- Hand lever that presses ice down a curved barrel onto a spinning cutter.
- Datum (mm), pressed home: pivot axis; x forward, y up, z from the middle plane.
- Pivot: M6 bolt between cheeks at z −9.6 and 20. The slot below is 19.2 wide.
- Barrel: bore radius 54.4, side ridges to 51.8, centred at y −69, curving about the pivot.
- Blade edges at x −5.8; nothing may come nearer than 2 to them.
- Stops: lugs in the bore at x 0, from radius 47.6 outward; a land behind the pivot at 150° open.
- Sleeve and grip slide on from the front, 4.5° above x, from 81 out: bores for a bar 16 × 7.8, narrowing 0.55° a side, 90 long.
- Switch spring: flat seat 8.5 from the axis, at 305° from x, z 14.5, M3 thread.
- The ice must not spin with the cutter.
- Load: 50 N at 146 from the pivot: 106 N on the ice, 170 N on the lugs.
- Wet, food contact, 30,000 a year.

Arm, leg and pusher plate are one A380 die casting, parted on the middle plane and polished. A 4 mm web joins them, with an 18 mm wide rim along the arm, where the hand bends it.

The plate has a radius of 50 mm, so it runs 4.4 mm clear of the bore, 1.8 mm clear of its ridges, and still lands 2.4 mm deep on the lugs. Four teeth, 3 mm high, hold the ice against turning; they stop 2.8 mm short of the blades.

The hub has a 6.1 mm hole. On one side a boss extends it to z 19.5, which guides the lever between the cheeks and carries the spring's seat.

The arm ends in a tapered tang with two pairs of 0.5 mm barbs to hold the grip. At its root 50 N × 65 mm over about 155 mm³ gives 21 MPa, well within the alloy's strength.

The part in CadQuery (millimetres):

```python
"""Lever."""

from math import cos, radians, sin, tan
import cadquery as cq

PIVOT_Y = 69
CORE_DRAFT = 1
CAST_DRAFT = 1.5
BLEND = 1.2
FAR_CHEEK = (20, 24.5)
PIVOT_D = 6.1
LEG_ANGLE = -62
HANDLE = 4.5
HUB_R = 10.5
LEVER_HALF = 9
BAR_T = 8
WEB_HALF = 2
COLLAR_AT = 81
TANG, TANG_L, BARBS, BARB_H = (16, 7.8), 90, (68, 80), 0.5
PLATE_R, PLATE_T, TOOTH, TEETH = 50, 5, 3, (-105, -90, -50, -35)
THROAT_R, BOSS_R, PAD_R, PAD_HALF, PAD_ANGLE = 18.5, 6.5, 8.5, 3.3, 305  # the boss beside the hub has a pad for the switch spring
SPRING_Z = 14.5


def polar(r, angle):
    return cq.Vector(r * cos(radians(angle)), r * sin(radians(angle)), 0)


def slope(angle):
    return tan(radians(angle))


def along(s, h):
    return polar(s, HANDLE) + polar(h, HANDLE + 90)


HANDLE_PLANE = cq.Plane(along(COLLAR_AT, HUB_R - BAR_T / 2), xDir=(0, 0, -1), normal=polar(1, HANDLE))
PAD = cq.Plane(
    polar(PAD_R, PAD_ANGLE) + cq.Vector(0, 0, SPRING_Z),
    xDir=polar(1, PAD_ANGLE - 90),
    normal=polar(1, PAD_ANGLE) + cq.Vector(0, 0, slope(CORE_DRAFT)),
)


def rounded_polyline(path, points, radii):
    """Continue the path from the first point to the last, with a radius at each corner between them."""
    points = [cq.Vector(p) for p in points]
    for before, corner, after, r in zip(points, points[1:], points[2:], radii):
        a = (before - corner).normalized()
        b = (after - corner).normalized()
        half = a.getAngle(b) / 2
        start = corner + a * (r / tan(half))
        middle = corner + (a + b).normalized() * (r / sin(half) - r)
        end = corner + b * (r / tan(half))
        path = path.lineTo(start.x, start.y).threePointArc((middle.x, middle.y), (end.x, end.y))
    return path.lineTo(points[-1].x, points[-1].y)


def tang():
    """The tapered end of the lever that collar and grip are pushed on, along z from the lever's shoulder."""
    sections = []
    for z, rise in [(0, 0), *[row for z in BARBS for row in ((z - 0.6, 0), (z, BARB_H), (z + 5, 0))], (TANG_L, 0)]:
        w, h = (size / 2 - z * slope(0.55) for size in (TANG[0], TANG[1] + 2 * rise))
        edge = h - w * slope(CAST_DRAFT)
        outline = [(0, h), (-w, edge), (-w, -edge), (0, -h), (w, -edge), (w, edge)]
        sections.append(cq.Wire.makePolygon([cq.Vector(x, y, z) for x, y in outline], close=True))
    return cq.Solid.makeLoft(sections, True)


def lever_pocket():
    """The lever's root is cored out from the far side"""
    floor = (
        cq.Sketch()
        .polygon([(7.8, 2), (7, 7.7), (23.6, 9.2), (23.6, 7), (14.7, 2.3), (12.2, -7.6), (9.2, -7), (7.8, 2)])
        .vertices()
        .fillet(1)
    )
    return (
        cq.Workplane("XY", origin=(0, 0, 3 - LEVER_HALF))
        .placeSketch(floor)
        .extrude(LEVER_HALF + FAR_CHEEK[0], taper=-CAST_DRAFT)
    )


hub_start, hub_end = polar(HUB_R, 90 + HANDLE), polar(HUB_R, LEG_ANGLE)
throat_start, throat_end = polar(THROAT_R, -84), polar(THROAT_R, LEG_ANGLE)
rim = (
    cq.Workplane("XY")
    .moveTo(hub_start.x, hub_start.y)
    .threePointArc((-HUB_R, 0), (hub_end.x, hub_end.y))
    .lineTo(throat_end.x, throat_end.y)
    .threePointArc(polar(THROAT_R, (LEG_ANGLE - 84) / 2), throat_start)
)
rim = rounded_polyline(
    rim,
    [throat_start, (2, -24), (17.5, -22), (12, HUB_R - BAR_T + 1), along(COLLAR_AT, HUB_R - BAR_T), along(COLLAR_AT, HUB_R), hub_start],
    (1, 6, 15, 0.5, 0.5),
).close()

web = rounded_polyline(
    cq.Workplane("XY").moveTo(3, -22),
    [(3, -22), (13, -20), (12, 6), along(COLLAR_AT - 2, HUB_R - BAR_T + 1), (34, -24), (37, -60), (3, -114)],
    (1, 1, 1, 22, 30),
)
for y in TEETH:  # keep the ice from spinning with the disc
    for dx, dy in [(2, -5 / 3), (0, -5), (-1 - TOOTH, -0.6), (-1 - TOOTH, 0.6), (0, 5), (2, 5 / 3)]:
        web = web.lineTo(1 + dx, y + dy)
web = web.close()

pad_x = PAD_R + SPRING_Z * slope(CORE_DRAFT)
pad_y = PAD_HALF + 0.25
neck = (BOSS_R**2 - pad_y**2) ** 0.5
boss = (
    cq.Workplane(cq.Plane((0, 0, 0), xDir=polar(1, PAD_ANGLE), normal=(0, 0, 1)))
    .moveTo(neck, -pad_y)
    .lineTo(pad_x, -pad_y)
    .lineTo(pad_x, pad_y)
    .lineTo(neck, pad_y)
    .threePointArc((-BOSS_R, 0), (neck, -pad_y))
    .close()
    .extrude(FAR_CHEEK[0] - 0.5, taper=CORE_DRAFT)
)

thin = PLATE_R * slope(CORE_DRAFT)
plate = (
    cq.Workplane("XZ")
    .polyline([(0, 0), (thin, -PLATE_R), (PLATE_T - thin, -PLATE_R), (PLATE_T, 0), (PLATE_T - thin, PLATE_R), (thin, PLATE_R)])
    .close()
    .extrude(PIVOT_Y + PLATE_R + 1)
    .intersect(cq.Workplane("YZ", origin=(0, -PIVOT_Y, 0)).cylinder(3 * PLATE_T, PLATE_R))
)

lever = (
    rim.extrude(LEVER_HALF, taper=CAST_DRAFT)
    .union(web.extrude(WEB_HALF, taper=CAST_DRAFT))
    .mirror("XY", union=True)
    .union(boss)
    .cut(lever_pocket())
    .union(plate)
)

# the two long corners between web and plate
lever = (
    lever.edges()
    .filter(lambda e: e.Length() > PLATE_R and abs(e.Center().x - PLATE_T) < 0.1)
    .fillet(BLEND)
)

shoulder = HANDLE_PLANE.location * cq.Location((0, 0, -0.5))
lever = lever.union(cq.Workplane(obj=tang().moved(shoulder)))

lever = lever.cut(cq.Workplane("XY").cylinder(60, PIVOT_D / 2))
lever = lever.cut(cq.Workplane(PAD).circle(1.5).extrude(-PAD_R))

result = lever
```
